- Locks the outer ring of a 6206 ball bearing in its housing, so that it fixes the shaft endwise.
- Bearing: outer ring 62 mm outside, about 52 mm inside; it stands 0.2 mm out of the housing.
- Housing: round face 76 mm in diameter, and two bosses level with it.
- Two M5 screws come through the housing from the far side, 39 mm from the axis and opposite each other. They end 5 mm beyond the bearing's face.
- No spanner reaches this side once the motor is closed.
- The shaft's collar, 37 mm, turns inside. Motor windings, lacing included, begin about 12.5 mm behind the bearing.
- Thrust: 950 N, pushing the bearing out of the housing.
- Greasy, warm, dry. 3,000 a year.

With no spanner on this side, the clamp has to be its own nut. I take a 5 mm S355 plate with two tapped M5 holes, which uses the full length of the screws. It is laser-cut, then drilled and tapped in a jig, and zinc plated.

The plate is a 76 mm ring, like the housing's face, with an ear 16 mm wide at each screw. Its 54 mm bore leaves a 4 mm band on the outer ring and stays off everything that turns. As the bearing stands 0.2 mm proud, the plate bears on it before it can rest on the housing.

The thrust puts 475 N on each screw. The weakest section is across the bore, two strips of 11 x 5 mm. The screws pull 39 mm out and the ring pushes at about 18.5 mm on average, so the moment is 9.7 N m and the stress from the thrust 106 MPa, against a yield of 355. Tightening the screws bends the plate too, until its ears rest on the bosses; that share is to be tested.

CAD program (FreeCAD, mm):

```python
"""Bearing clamp."""

import math

import FreeCAD as App
import Part
from FreeCAD import Vector

FRONT_BEARING = (30, 62, 16, 9)
CLAMP_THICK = 5
CLAMP_SCREW_R = 39
BEARING_SHOULDER = 4


def pattern(count, first):
    """Angles at even steps round the axis."""
    return [first + k * 360 / count for k in range(count)]


CLAMP_ANGLES = pattern(2, 0)


def clamp_plan():
    radius = FRONT_BEARING[1] / 2 + 7
    ear = 16 / 2
    blend = 2

    # Blend centre, tangent to the ear's side and to the round body
    cy = ear + blend
    cx = math.sqrt((radius + blend) ** 2 - cy ** 2)
    centre = Vector(cx, cy, 0)
    on_side = Vector(cx, ear, 0)
    on_body = centre * (radius / (radius + blend))
    towards_mid = (on_side - centre) + (on_body - centre)
    towards_mid.normalize()
    mid = centre + towards_mid * blend

    def left(p):
        return Vector(-p.x, p.y, p.z)

    corner = Vector(CLAMP_SCREW_R, ear, 0)
    half = [
        Part.Arc(Vector(CLAMP_SCREW_R, -ear, 0), Vector(CLAMP_SCREW_R + ear, 0, 0), corner).toShape(),
        Part.LineSegment(corner, on_side).toShape(),
        Part.Arc(on_side, mid, on_body).toShape(),
        Part.Arc(on_body, Vector(0, radius, 0), left(on_body)).toShape(),
        Part.Arc(left(on_body), left(mid), left(on_side)).toShape(),
        Part.LineSegment(left(on_side), left(corner)).toShape(),
    ]
    other_half = [e.rotated(Vector(0, 0, 0), Vector(0, 0, 1), 180) for e in half]
    return Part.Face(Part.Wire(half + other_half))


clamp = clamp_plan().extrude(Vector(0, 0, CLAMP_THICK))
clamp = clamp.cut(Part.makeCylinder(FRONT_BEARING[1] / 2 - BEARING_SHOULDER, CLAMP_THICK + 2, Vector(0, 0, -1)))
for angle in CLAMP_ANGLES:
    a = math.radians(angle)
    place = Vector(CLAMP_SCREW_R * math.cos(a), CLAMP_SCREW_R * math.sin(a), -1)
    clamp = clamp.cut(Part.makeCylinder(2.5, CLAMP_THICK + 2, place))  # M5

result = clamp
Part.show(result)
```
